Two lengthwise members form the bottom of a welded frame that carries a robot arm and a cabinet. Distances are from the front end.

- Uprights 40 mm square are welded on top, centred at 20, 540 and 735 mm; the last one's far face ends the frame at 755 mm. Cross members meet the side at 20 and 735 mm.
- Posts below, at 120 and 580 mm, are clamped by M10 bolts against nuts on top, with 15 kN.
- An electrical plate on top takes 4.8 mm tapping screws at 55 and 505 mm; a floor sheet below takes them at 230 and 680 mm.
- A ballast bar bolts to the outer side of one member with M8 at 70, 350 and 630 mm. The bolt heads must be reached from the inner side.
- The arm puts up to 800 N, up or down, on the upright at 735 mm.
- Room: 45 × 45 mm. One piece should serve left and right. 300 a year.

The worst section is over the rear post: 800 N × 155 mm = 124 N m. Square steel tube of 40 × 2 mm, less its bolt holes there, sees about 50 MPa. It matches the uprights' width, welds well and needs only sawing to 755 mm and drilling.

The M10 clamp would crush a hollow section. The lower wall therefore has an 11 mm hole for the bolt, and the upper wall is opened to 16.2 mm to take a spacer tube.

The tapping screws get 3.8 mm pilot holes in the 2 mm walls. For the ballast, one side wall has 9 mm holes and the opposite one 15 mm holes, through which an M8 bolt's 13 mm head passes and a key follows.

Both members are cut alike. The ballast holes stay unused in one of them, which is cheaper than keeping two versions.

The model, in build123d:

```python
"""Base rail."""

from types import SimpleNamespace as Sizes
from build123d import *

CLEARANCE = {3: 3.4, 4: 4.5, 5: 5.5, 6: 6.6, 8: 9, 10: 11}
TUBE = 40
TUBE_WALL = 2
RAIL_Y = 160
PORTAL_X = (-330, 190, 385)
PANEL = Sizes(x=(-305, 165), width=500, thick=4, screw_x=(-295, 155), screw_y=RAIL_Y)  # electrical plate
POST = Sizes(x=230, d=36, bolt=10, spigot=20, spigots=(5, 1.9))  # its spigots locate it in the plate beneath it, and the floor sheet on it
COUNTERWEIGHT = Sizes(x=(-300, 380), width=80, height=35, bolt_x=(-280, 0, 280), bolt=8, thread=14, access=15)
FLOOR_SCREW_X = (-120, 330)
SPACER = Sizes(d=16, bore=11, hole=16.2, length=TUBE - TUBE_WALL)  # keeps the bolts from crushing the rails


def frame(origin, z, x=None):
    return (Plane(origin, x_dir=x, z_dir=z) if x else Plane(origin, z_dir=z)).location


def make_square_tube(length, holes=(), pilots=(), spacers=False, side=TUBE, wall=TUBE_WALL, wall_holes=()):
    """Along x from 0. holes: (x, diameter) through both walls, opened in the top wall for spacers; pilots: x of screw holes in the top wall;
    wall_holes: (x, diameter, the way that their one wall faces)."""
    with BuildPart() as tube:
        with BuildSketch(Plane.YZ):
            RectangleRounded(side, side, 2 * wall)
            RectangleRounded(side - 2 * wall, side - 2 * wall, wall, mode=Mode.SUBTRACT)
        extrude(amount=length)
        for x, d in holes:
            with Locations((x, 0, 0)):
                Hole(d / 2, side)
        for x, d in [(x, PILOT) for x in pilots] + [(x, SPACER.hole) for x, _ in holes if spacers]:
            with Locations((x, 0, side / 2)):
                Hole(d / 2, wall + 1)
        for x, d, out in wall_holes:
            with Locations(frame(Vector(x, 0, 0) + Vector(out) * side / 2, out)):
                Hole(d / 2, wall + 1)
    return tube.part


PILOT = 3.8
FRAME_X = PORTAL_X[0] - TUBE / 2
BASE_RAIL = dict(length=PORTAL_X[-1] + TUBE / 2 - FRAME_X, holes=[(side * POST.x - FRAME_X, CLEARANCE[POST.bolt]) for side in (-1, 1)], pilots=[x - FRAME_X for x in PANEL.screw_x], spacers=True,
                 wall_holes=[(x - FRAME_X, PILOT, (0, 0, -1)) for x in FLOOR_SCREW_X]
                 + [(x - FRAME_X, d, (0, side, 0)) for x in COUNTERWEIGHT.bolt_x for d, side in ((CLEARANCE[COUNTERWEIGHT.bolt], -1), (COUNTERWEIGHT.access, 1))])

result = make_square_tube(**BASE_RAIL)
```
